A servo motor's rotor gets one ring at each end, from which material is removed until the rotor runs true.
- Shaft seat: 32.05 mm steel. The ring may be warmed to go on, and must still grip with the rotor at 110 °C and 3000 rpm.
- Axial room: 3 mm. Each ring lies flat against the rotor core; the front one also meets a 36 mm shaft collar.
- Neighbours: surface magnets, 69 to 76 mm across, end flush with the core. The ring must not draw their flux.
- Surroundings: the rotor turns in a 78 mm bore, and the ring may not stand out beyond the magnets.
- Quantity: 20,000 a year.

Steel across the magnets' ends would short their flux, so the ring is aluminium. 5052 sheet of 3 mm fills the axial room as it comes: the ring is blanked, and only the bore is machined.

Aluminium grows away from the steel shaft by 32 x 11.5e-6 = 0.00037 mm/K, or 0.033 mm from 20 to 110 °C. I bore it to 31.97 mm, 0.08 under the seat, so nearly 0.05 mm of grip is left on the hot rotor. Cold pressing at that fit could score the bore; warmed, the ring goes on easily, helped by a 0.5 mm chamfer on one side.

The outside is 75 mm. That puts removable material as far out as it can usefully be, where the least has to go, and still 0.5 mm inside the magnets' surface.

The model, in build123d:

```python
"""Balance ring."""

from build123d import *

LEAD_IN = 0.5
PRESS_FIT = 0.05
CORE_BORE = 32
BALANCE_D, BALANCE_T, BALANCE_FIT = 75, 3, 0.08  # the rings go on warm, and stay tight on the hot rotor
BALANCE_BORE = CORE_BORE + PRESS_FIT - BALANCE_FIT
BASE = (Align.CENTER, Align.CENTER, Align.MIN)


def outline(points, plane=Plane.XY):
    """A polygon; a third number rounds that corner."""
    with BuildSketch() as sketch:
        with BuildLine():
            Polyline(*[p[:2] for p in points], close=True)
        make_face()
        for x, y, radius in (p for p in points if len(p) == 3):
            fillet(sketch.vertices().sort_by_distance((x, y, 0))[0], radius)
    return plane * sketch.sketch


def section(points):
    """Half a section of (radius, z) points, to revolve about z."""
    return outline(points, Plane.XZ)


with BuildPart() as ring:
    Cylinder(BALANCE_D / 2, BALANCE_T, align=BASE)
    revolve(section([(0, 0), (BALANCE_BORE / 2 + LEAD_IN, 0), (BALANCE_BORE / 2, LEAD_IN), (BALANCE_BORE / 2, BALANCE_T), (0, BALANCE_T)]), Axis.Z, mode=Mode.SUBTRACT)

result = ring.part
```
